Every road wheel on this tracked robot turns on a 10 x 26 x 8 mm ball bearing, and the bearing needs a short axle that stands on a sprung arm. Measure from the arm plate's outer face. The plate is 3 mm thick with a 10.2 mm hole; another spacer's spigot fills 1.3 mm of that hole from the far side. The bearing's inner ring, 15.1 mm outside, sits from 12.2 to 20.2 mm. An M6 bolt runs through everything and clamps the stack under a washer. The wheel can pass on a blow of 800 N at the bearing's middle. The place is wet and muddy. 3,000 are used a year, 20 on each robot.

A stepped sleeve does it, turned off the bar and faced to length; at 3,000 a year free-cutting steel keeps the cycle short. A 1.3 mm spigot locates it in the plate and leaves 0.4 mm to the spigot on the other side, so the two never meet and the faces clamp properly.

The collar is 12.2 mm long and sets the wheel's distance. At 14 mm across it bears on the bearing's inner ring only, which measures 15.1 mm. The blow acts 16.2 mm from the plate: 800 x 16.2 = 13 N m, or 50 MPa in the collar. At the root of the bearing seat it is about 40 MPa.

The seat is turned to 9.97 mm. Zinc adds 8 µm a side and brings it to just under 10, so the bearing slides on by hand. The 6.4 mm bore clears the M6 bolt, and 0.4 mm chamfers lead both ends in.

The part in build123d (millimetres):

```python
"""Wheel stub."""

from build123d import *

WHEEL_FACE = 30.5
WHEEL_BEARING = (10, 26, 8, 15.1)  # 6000: bore, outside, width, inner ring
BEAD_T = 0.8
BEARING_FACE = WHEEL_FACE - BEAD_T
PLATE_3 = 3  # outer frames and arms
ARM_GAP = 13
ARM_FACE = ARM_GAP / 2 + PLATE_3
JOURNAL_D = 9.95
COLLAR_D, AXLE_BORE, STUB_SEAT_D = 14, 6.4, 9.97  # before plating
AXLE_SPIGOT = 1.3  # of the axle spacer and of a wheel stub, which share each arm plate's hole
LEAD_IN = 0.4
UP = (Align.CENTER, Align.CENTER, Align.MIN)


def barrel(d, low, high, mode=Mode.ADD):
    """A cylinder about z in the part that is being built."""
    with Locations((0, 0, low)):
        Cylinder(d / 2, high - low, align=UP, mode=mode)


def rims(part, *circles):
    """The round edges at (diameter, z)."""
    return [e for e in part.edges().filter_by(GeomType.CIRCLE) if any(abs(2 * e.radius - d) < 0.005 and abs(e.arc_center.Z - z) < 0.005 for d, z in circles)]


shoulder = ARM_FACE
spigot = AXLE_SPIGOT

collar = BEARING_FACE - WHEEL_BEARING[2] - shoulder
end = collar + WHEEL_BEARING[2]
with BuildPart() as stub:
    barrel(JOURNAL_D, -spigot, 0)
    barrel(COLLAR_D, 0, collar)
    barrel(STUB_SEAT_D, collar, end)
    Hole(AXLE_BORE / 2)
    chamfer(rims(stub, (JOURNAL_D, -spigot), (STUB_SEAT_D, end)), LEAD_IN)

result = stub.part
```
